Role: the visible moving rod of a furniture actuator, pushing 4000 N over a 150 mm stroke. Datum: its rear face, which seats on the drive nut's flange. All in mm.

The nut enters the rod with 14 of M22x1.5 thread, then a 19.7 pilot that ends 25.5 ahead. From 18 ahead the pilot has a slot, 4.1 wide, for an M4 set screw that keeps the rod from unscrewing.

A ring of 19.6 on the lead screw's tip slides inside the rod; the bolt that holds it reaches up to 193 ahead. The front cap guides the outside in a bore of 25.3.

At the front a plastic end piece is pressed on. Its bore narrows from 24.96 at the mouth to 24.32 at the floor, 32 deep. A 10 mm clevis pin passes through both, 223.5 ahead and 17 behind that floor, parallel to the set screw.

Indoor use; 60,000 a year.

Stock 25 x 20 mm tube in 6063-T6 fits both the guide bore and the ring with no work on most of its length. It is turned at the ends, cross-drilled and anodised.

At the rear I bore for 16 mm of M22x1.5, with a 20.5 mm run-out to 18 mm. That leaves 1.5 mm of wall over the thread, the thinnest place: 4000 / 111 mm² = 36 MPa, which is easy for this alloy. The M4 hole for the set screw lies 21 mm ahead, within the nut's slot, and goes through one wall only. Drilled without regard to where the M22 thread starts, this hole can stand at any angle to the slot on a seated rod, and backing the rod off to line them up opens a gap of up to 1.5 mm at the flange. So I drill both cross holes after the thread is cut, with the rod screwed home on an arbor that copies the nut's thread and flange. The arbor is set so that on the anodised rod this hole is 5° short of the slot when the rear face seats; a bar through the pin hole then turns the rod on until the set screw enters. I ask the nut's designer to hold the start of the nut's thread to its slot and flange within 4° either way, or 0.017 mm along the thread, in every mould cavity. That leaves 1° for the rod, and the rear face seats in the last 10° before hole and slot line up, which is 0.04 mm of travel.

The rod is 240.5 mm long, so its tip reaches the end piece's floor. Over the last 30 mm it tapers from 25 to 24.4 mm, the same slope as the moulded bore and 0.08 mm larger, so it grips along the whole taper. A 0.6 mm chamfer starts it.

The pin hole is 10.2 mm. If the rod's two walls took the pin alone, they would see about 84 MPa.

The part in OpenSCAD (millimetres):

```openscad
// Push rod.

$fn = 96;

CLOSED = 325;
OVERRUN = 2.5;  // from each end of the stroke to its hard stop
PIN_HOLE = 10.2;  // for ISO 2341 clevis pins of 10
MOTOR_Z = 49;
BEARING = [12, 32, 10];
HEXAGON_LENGTH = 14;
BEARING_Z = MOTOR_Z - HEXAGON_LENGTH / 2;
NUT_STOP = BEARING_Z + HEXAGON_LENGTH + BEARING[2];  // the front bearing's inner ring
NUT_Z = NUT_STOP + OVERRUN;
NUT_D = 22;
NUT_PITCH = 1.5;
FLANGE_Z = 30;
FLANGE_T = 3;
LOCK_D = 4;  // a set screw in the rod stands in a slot of the pilot
LOCK_Z = 21;  // drilled, like the pin hole, with the rod screwed home on an arbor that copies the nut
ROD_D = 25;
ROD_BORE = 20;
ROD_THREAD = 16;
ROD_RUN_OUT = 18;
ROD_CHAMFER = 0.6;
ROD_TAPER = 30;  // seats in the drafted bore of the rod end
ROD_TIP_D = 24.4;
END_FLOOR = 17;
ROD_Z = NUT_Z + FLANGE_Z + FLANGE_T;
ROD_LENGTH = CLOSED + END_FLOOR - ROD_Z;
eps = 0.01;

// A solid of revolution about Z from [radius, z] corners.
module turned(points) {
    rotate_extrude() polygon(points);
}

module rod() {
    chamfer_r = ROD_TIP_D / 2 + (ROD_D - ROD_TIP_D) / 2 * ROD_CHAMFER / ROD_TAPER;

    difference() {
        turned([
            [0, 0],
            [ROD_D / 2, 0],
            [ROD_D / 2, ROD_LENGTH - ROD_TAPER],
            [chamfer_r, ROD_LENGTH - ROD_CHAMFER],
            [ROD_TIP_D / 2 - ROD_CHAMFER, ROD_LENGTH],
            [0, ROD_LENGTH]
        ]);

        for (bore = [[ROD_BORE, ROD_LENGTH + eps], [NUT_D - NUT_PITCH, ROD_RUN_OUT], [NUT_D, ROD_THREAD]])
            translate([0, 0, -eps])
                cylinder(d = bore[0], h = bore[1] + eps);

        translate([0, 0, ROD_LENGTH - END_FLOOR])
            rotate([0, 90, 0])
                cylinder(d = PIN_HOLE, h = ROD_D + 1, center = true);

        translate([0, 0, LOCK_Z])
            rotate([0, 90, 0])
                cylinder(d = LOCK_D, h = ROD_D);
    }
}

rod();
```
